This shaft takes a robot forearm's roll torque, 23 N m at peak, from a gear cup to the forearm. Heights run forward from the cup's face; angles are seen from the front.

1. Cup: bore 11 mm, face 23 across, six 4.5 holes on a 17 circle.
2. A 24 mm seal runs from 1.5 to 5.5. A fixed sleeve, bore 25, follows up to 34.5.
3. Bearing inner ring: bore 50, from 47.5 to 60.5.
4. The forearm enters that ring from the front, down to 57.7, and shoulders on its front face. It has M4 threads on a 38 circle at 15°, 75°, 135°, 195° and 255°, and at 105° a reamed 4 mm hole for the head of a pin that is pressed into this shaft.
5. A 10 mm cable coils behind the bearing. It is tied at 225°, radius 22.5, and passes forward between 295° and 335°, radius 17.
6. Yearly need is 1,500.

Seal, bearing and cup share one axis, so I turn the shaft from C45, which also suits the seal and the small threads. In the 20 mm stem the torque gives 16 × 23,000 / (π × 20³) = 15 MPa.

The cup end is 24 mm across for 8.5 mm. That is the seal's journal, and it gives the six M4 threads 1.5 mm of metal outside them. Each passes 23 / (6 × 0.0085) = 451 N by friction.

At the front a 58 mm flange backs the bearing ring and a 50 mm seat, 10 long, centres it. The seat ends 0.2 mm short of the forearm, so the five screws clamp the ring and not the two parts on each other.

The cable's way is a 12 mm slot through the head. Screw heads and tie saddle are sunk into its back, which keeps them out of the coil.

The part in CadQuery (millimetres):

```python
"""J4 shaft. z runs forward, and the cup's face lies at z = 47.5."""

from math import cos, radians, sin
import cadquery as cq

PITCH = {2: 0.4, 2.5: 0.45, 3: 0.5, 4: 0.7, 5: 0.8, 6: 1, 8: 1.25}  # ISO 261
CLEAR = {2: 2.4, 2.5: 2.9, 3: 3.4, 4: 4.5, 5: 5.5, 6: 6.6}  # ISO 273
FIT = 0.02
LEAD = 0.5  # lead-in chamfer
ELBOW_FRONT = 108
GEAR_14 = {"depth": 18.5, "bore": 11, "boss_pcd": 17, "boss_count": 6, "boss_screw": 4}
RING_80 = {"bore": 50, "width": 13}
J4_SEAL = (24, 32, 4)
DOWEL = 4
J4_Z = 29
J4_SEAL_Z = 53
SADDLE_WAY, SADDLE_SINK, J4_HEAD_SINK = 16, (4, 3.5), 4.4  # width of the tie saddle's recess; its depth, of which the second is used here; depth of the recesses for the screw heads
J4_STEM, J4_HEAD_Z, J4_PCD = 20, (91, 105), 38
J4_WAY_R, J4_WAY_ANGLES, J4_WAY_W = 17, (295, 335), 12
J4_TIE = (22.5, 225)


def polar(r, angle):
    return r * cos(radians(angle)), r * sin(radians(angle))


def circle_of(pcd, count, start=0, step=None):
    return [polar(pcd / 2, start + k * (step or 360 / count)) for k in range(count)]


def level(z):
    return cq.Workplane("XY", origin=(0, 0, z))


def drill(z, spots, d, depth):
    """Tool for round holes that run from z; a positive depth runs up."""
    return level(z).pushPoints(spots).circle(d / 2).extrude(depth)


def tap(z, spots, d, depth):
    """Tool for threaded holes that run up from z, with the core two pitches deeper."""
    core = drill(z, spots, d - PITCH[d], depth + 2 * PITCH[d])
    return core.union(drill(z, spots, d, depth))


J4_SPOTS, J4_DOWEL = circle_of(J4_PCD, 5, 15, 60), polar(J4_PCD / 2, 105)


def j4_shaft():
    boss, (low, high) = J4_Z + GEAR_14["depth"], J4_HEAD_Z
    start, seal_end, flange_end = boss - 2.5, J4_SEAL_Z + 3, ELBOW_FRONT - RING_80["width"]
    spigot, seal, stem = (GEAR_14["bore"] - FIT) / 2, J4_SEAL[0] / 2, J4_STEM / 2
    flange, head = (RING_80["bore"] + 8) / 2, (RING_80["bore"] - FIT) / 2

    # (radius, z), with a lead-in on each corner that stands out
    profile = [
        (0, start),
        (spigot - 0.3, start), (spigot, start + 0.3), (spigot, boss),
        (seal - LEAD, boss), (seal, boss + LEAD), (seal, seal_end - LEAD), (seal - LEAD, seal_end),
        (stem, seal_end), (stem, low),
        (flange - LEAD, low), (flange, low + LEAD), (flange, flange_end - LEAD), (flange - LEAD, flange_end),
        (head, flange_end), (head, high - LEAD), (head - LEAD, high),
        (0, high),
    ]
    body = cq.Workplane("XZ").polyline(profile).close().revolve(360, (0, 0, 0), (0, 1, 0))

    # cable way through the head
    first, last = J4_WAY_ANGLES
    middle, half = (first + last) / 2, radians((last - first) / 2)
    way = (
        level(high)
        .center(*polar(J4_WAY_R * cos(half), middle))
        .slot2D(2 * J4_WAY_R * sin(half) + J4_WAY_W, J4_WAY_W, middle + 90)
        .extrude(-(high - low + 0.5))
    )

    # recess for the tie saddle
    saddle = (
        level(low)
        .center(*polar(J4_TIE[0] + 2, J4_TIE[1]))
        .slot2D(6 + SADDLE_WAY, SADDLE_WAY, J4_TIE[1] + 90)
        .extrude(SADDLE_SINK[1])
    )

    return (
        body
        .cut(drill(high, J4_SPOTS, CLEAR[4], low - high))
        .cut(way)
        .cut(drill(high, [J4_DOWEL], DOWEL, -5))
        .cut(drill(low, J4_SPOTS, 8, J4_HEAD_SINK))
        .cut(tap(boss, circle_of(GEAR_14["boss_pcd"], GEAR_14["boss_count"]), GEAR_14["boss_screw"], 6.2))
        .cut(saddle)
        .cut(tap(low + SADDLE_SINK[1], [polar(*J4_TIE)], 3, 6.5))
    )


result = j4_shaft()
```
